Rear half of the shoulder armour on a toy robot's left arm; it joins the arm to the hub that swings it. Sizes are from the axis of the arm's drum, which runs fore and aft and crosses the hub's axis on the parting with the front half. The hub has a hexagon 20.4 mm across flats, 15 to 17 mm inward, between a 20 mm round and a 26 mm flange. The torso's boss ends 19.9 mm inward. The upper arm's top is a drum 39 mm across, its rear face a shallow cone, 13.2 mm back on the axis and 12.7 mm at 11.5 mm from it, with an 8.55 mm hole on the axis and a 3.5 mm hole 11.5 mm up the arm's line; fins below the drum reach 14.7 mm back, and the arm must hang 15° outward. The front half has posts on the axis and at 10.9 mm inward, 21 mm up, with 5.2 mm spigots piloted for 2.6 mm screws. The hub's clutch slips at 0.12 N m. 100,000 a year.

Two jobs meet here: a smooth shoulder outside, and a firm grip on hub and arm inside. I make it an ABS shell with 1.5 mm walls, open toward the front half, so one straight pull frees it.

Half a hexagonal seat closes round the hub with 0.1 mm a side, and the flats carry the 0.12 N m without a screw. A 26 mm ring round the seat covers the joint and stops about 1 mm short of the torso's boss.

An 8 mm screw tube runs into the arm's drum on the axis, as far as the parting. Alone it would let the arm tilt, so a 3.2 mm peg enters the second hole by 2.5 mm and fixes the 15°. Tube and peg are plain, and with them alone the arm could slide about 1 mm forward or back before its fins met the armour. So four 0.9 mm ribs stand round the axis behind the drum and end 13.1 mm from the parting. The front half needs the same four, which I ask of its designer; together they leave the drum 0.1 mm a side. The ribs reach 7.2 mm out from the axis, into the wall of the shoulder's raised disc: at 6.5 mm they would leave a 0.4 mm sliver of steel in the mould there. The other screw sits in the peak, where the halves would otherwise gape.

The part in FreeCAD (millimetres):

```python
"""Left armour rear."""

import math
import FreeCAD as App
import Part
from FreeCAD import Vector

ARM_SPLAY = 15
LIMB_WALL = 1.5
DRAFT, PIN_DRAFT = 1.2, 0.6
RELIEF = 0.6
PLAY = 0.2
SCREW_D = 2.6
TUBE_D, RECESS_D, SPIGOT_L, SEAT = 8, 5.4, 1.2, 3
SPIGOT_D = 2 * SCREW_D
HUB_D = 20
ARMOUR_IN = -17
CAP_PEAK = [(ARMOUR_IN, 10), (-16.2, 22), (-13.4, 27), (-8.2, 26.3), (-4, 22.8)]
CAP_TOP = [(-4, 22.8), (10.3, 19.7), (20.9, 8.5)]
CAP_NOTCH = (9, -0.4)
CAP_DOME, SKIRT_DOME = (-4, 22.3, 45), (-2, 19, 100)  # middle, half depth, radius
SKIRT = [(ARMOUR_IN + 0.2, 2), (ARMOUR_IN + 0.3, -12), (-8.7, -17), (9.5, -17), (17.5, -10), (18.6, -3), (14.3, -0.8), (8, -0.2)]
DISC_D, DISC_RING_D, DISC_Y = 17.5, 21.5, 23.6
DIMPLES = [(-12, -8.5), (-3.8, -13), (5.2, -12.5), (12.2, -8)]
TAB_END = (-8.6, 14)
PEAK_SCREW, BARREL_PEG = (-10.9, 21), 11.5
BARREL_HALF = 13.2
X, Y, Z = Vector(1, 0, 0), Vector(0, 1, 0), Vector(0, 0, 1)


def tan(degrees):
    return math.tan(math.radians(degrees))


def spot(axis, at, along):
    """The point with these two coordinates across an axis, and one along it."""
    k = "xyz".index(axis)
    return Vector(*at[:k], along, *at[k:])


def polygon(points):
    return Part.Face(Part.makePolygon(points + points[:1]))


def polyhedron(polygons):
    solid = Part.Solid(Part.Shell([polygon(p) for p in polygons]))
    if solid.Volume < 0:
        solid.reverse()
    return solid


def grown(outline, by):
    """The outline with every edge moved out."""
    sides = list(zip(outline, outline[1:] + outline[:1]))
    turn = math.copysign(1, sum(a[0] * b[1] - a[1] * b[0] for a, b in sides))
    normals = [((b[1] - a[1]) * turn / math.dist(a, b), (a[0] - b[0]) * turn / math.dist(a, b)) for a, b in sides]
    return [tuple(p[k] + by * (m[k] + n[k]) / (1 + m[0] * n[0] + m[1] * n[1]) for k in (0, 1))
            for p, m, n in zip(outline, normals[-1:] + normals, normals)]


def prism(outline, axis, start, end, draft=0):
    """The outline carried along an axis. It has its size at the start, and narrows by the draft toward the end."""
    a = [spot(axis, p, start) for p in outline]
    b = [spot(axis, p, end) for p in grown(outline, -abs(end - start) * tan(draft))]
    return polyhedron([a, b] + [[a[k - 1], a[k], b[k], b[k - 1]] for k in range(len(a))])


def box(u0, u1, v0, v1):
    return [(u0, v0), (u1, v0), (u1, v1), (u0, v1)]


def turned(at, way, *steps):
    """A body of revolution about a line through at, across z; each step is (distance along, diameter)."""
    profile = [(0, steps[0][0])] + [(d / 2, s) for s, d in steps if d] + [(0, steps[-1][0])]
    return polygon([at + Z * r + way * s for r, s in profile]).revolve(at, way, 360)


def pin(at, way, d, length, draft=PIN_DRAFT):
    """A round boss or hole that has its diameter at its start, and widens by the draft."""
    return turned(at, way, (0, d), (length, d + 2 * length * tan(draft)))


def lobes(a, b, radius, start, end):
    """A plate along y whose outline is wrapped round two equal circles."""
    a, b = spot("y", a, start), spot("y", b, start)
    along = (b - a).normalize() * radius
    across = Vector(-along.z, 0, along.x)
    outline = Part.Wire([
        Part.makeLine(a - across, b - across),
        Part.Arc(b - across, b + along, b + across).toShape(),
        Part.makeLine(b + across, a + across),
        Part.Arc(a + across, a - along, a - across).toShape(),
    ])
    return Part.Face(outline).extrude(Y * (end - start))


def screw_tube(at, length=45):
    return pin(at, Y, TUBE_D, length)


def screw_recess(at, length=45):
    return turned(at, Y, (-0.1, SPIGOT_D + 0.8), (0.3, SPIGOT_D + PLAY), (SPIGOT_L, SPIGOT_D + PLAY), (SPIGOT_L, SCREW_D + 0.3),
                  (SEAT, SCREW_D + 0.3), (SEAT, RECESS_D), (length, RECESS_D + 2 * length * tan(PIN_DRAFT)))


def sunk(size, tools, depth=RELIEF):
    """What these tools take out of a dome's face."""
    core = dome(size, depth)
    return [s for tool in tools for s in tool.cut(core).Solids]


def rib(u0, u1, v0, v1, start=0, length=48):
    """A rib along y that has its size at its free edge, and thickens toward its shell."""
    return prism(box(u0, u1, v0, v1), "y", start, start + length, draft=-0.55)


def dome(size, inset):
    x, depth, radius = size
    return Part.makeSphere(radius - inset, Vector(x, depth - radius, 0))


def spline(points):
    curve = Part.BSplineCurve()
    curve.interpolate(points)
    return curve.toShape()


def cap_prism(inset):
    """The cap's outline carried from the parting to the rear, with draft. With an inset it is the room, which is open outward."""
    def outline(y, less):
        points = grown([(ARMOUR_IN, -3), *CAP_PEAK, *CAP_TOP[1:], CAP_NOTCH, (0, -3)], -less)
        p = [Vector(u, y, w) for u, w in points]
        top = p[5:8]
        if inset:
            p[7:9] = [Vector(25, y, 0.5), Vector(14, y, -0.5)]
            top.append(p[7])
        return Part.Wire([Part.makeLine(p[0], p[1]), spline(p[1:6]), spline(top),
                          Part.makeLine(p[7], p[8]), Part.makeLine(p[8], p[9]), Part.makeLine(p[9], p[0])])
    return Part.makeLoft([outline(-1, inset), outline(25, inset + 26 * tan(DRAFT))], True, True)


def armour_room(inset):
    cap = cap_prism(inset).common(dome(CAP_DOME, inset))
    skirt = prism(box(ARMOUR_IN + inset + 0.1, 24, -24, 3), "y", -1, 25, draft=DRAFT).common(dome(SKIRT_DOME, inset))
    disc = pin(Vector(0, DISC_Y - 0.2 - inset, 0), Y * -1, DISC_D - 0.6 - 2 * inset, 8, DRAFT)
    return cap.fuse(skirt).fuse(disc)


HEXAGON = [((HUB_D + 0.4) / math.sqrt(3) * math.sin(k * math.pi / 3), (HUB_D + 0.4) / math.sqrt(3) * math.cos(k * math.pi / 3)) for k in range(6)]
ARMOUR_SCREWS = [Vector(0, 0, 0), Vector(PEAK_SCREW[0], 0, PEAK_SCREW[1])]


def hub_seat():
    return [pin(Vector(ARMOUR_IN - 4, 0, 0), X, HUB_D + PLAY, 5, 0), prism(grown(HEXAGON, 0.1), "x", ARMOUR_IN - 0.2, ARMOUR_IN + 4)]


def disc_ring():
    """The upper part of the ring round the disc, from y = 15 outward."""
    r, low = DISC_RING_D / 2, 1.6
    half = math.sqrt(r ** 2 - low ** 2)
    a, b = Vector(half, 15, low), Vector(-half, 15, low)
    outline = Part.Wire([Part.Arc(a, Vector(0, 15, r), b).toShape(), Part.makeLine(b, a)])
    return Part.Face(outline).extrude(Y * 10)


def armour_half():
    """Rear half of the left shoulder's armour."""
    splay = math.radians(ARM_SPLAY)
    room = armour_room(LIMB_WALL)
    room = room.cut([screw_tube(at) for at in ARMOUR_SCREWS])
    u, w = PEAK_SCREW  # the tube there fills the peak
    room = room.cut(prism([(u - 8, w - 1), (u + 3, w - 1), (u + 9, w + 4), (u + 9, w + 9), (u - 8, w + 9)], "y", -1, 25, draft=-PIN_DRAFT))
    room = room.cut(pin(Vector(-BARREL_PEG * math.sin(splay), BARREL_HALF - 3, BARREL_PEG * math.cos(splay)), Y, 3.2, 15))
    room = room.cut([rib(-a, a, -b, b, BARREL_HALF - 0.1) for a, b in ((7.2, 0.45), (0.45, 7.2))])  # they keep the arm's drum from sliding fore and aft

    half = cap_prism(0).common(dome(CAP_DOME, 0))
    half = half.fuse(prism(SKIRT, "y", -1, 25, draft=DRAFT).common(dome(SKIRT_DOME, 0)))
    half = half.fuse(turned(Vector(ARMOUR_IN, 0, 0), X * -1, (-1.5, 26), (1, 26), (1.8, 24.5), (2.2, 0)))
    half = half.fuse(prism(box(ARMOUR_IN + 0.1, ARMOUR_IN + LIMB_WALL + 0.4, -20.5, -5), "y", -1, 9, draft=DRAFT))

    border = [[(-14.6, 0), (-14.6, 12), (-13.9, 12), (-13.9, 0.7), (-9, 0.7), (-9, 0)], [(9.6, 2.6), (18, 8.9), (17.5, 9.6), (9.1, 3.3)]]
    half = half.cut(sunk(CAP_DOME, [prism(line, "y", 10, 25) for line in border], 0.4))

    # The tab and the ring share one raised face; the tab's groove ends at the ring
    ring = disc_ring()
    tab = lobes((0, 0), TAB_END, 3.6, 15, 25)
    half = half.fuse(tab.fuse(ring).common(dome(CAP_DOME, -RELIEF)))
    groove = lobes((-3, 5), TAB_END, 1.8, 15, 25).cut(ring)
    half = half.cut(sunk(CAP_DOME, [groove], 0.1))

    disc = turned(Vector(0, 0, 0), Y, (16.5, DISC_D + 1), (DISC_Y - 1, DISC_D), (DISC_Y - 0.2, DISC_D - 2), (DISC_Y, 0))
    disc.rotate(Vector(0, 0, 0), Y, -74)  # the seam of its side lies inside the ring
    half = half.fuse(disc)
    half = half.cut(sunk(SKIRT_DOME, [pin(Vector(u, 14, w), Y, 2.6, 8, 3) for u, w in DIMPLES]))

    half = half.cut(Part.makeBox(100, 50, 100, Vector(-50, -50, -50)))
    half = half.cut(room)
    half = half.cut(hub_seat())
    half = half.cut([screw_recess(at) for at in ARMOUR_SCREWS])
    return half.removeSplitter()


result = armour_half()
Part.show(result)
```
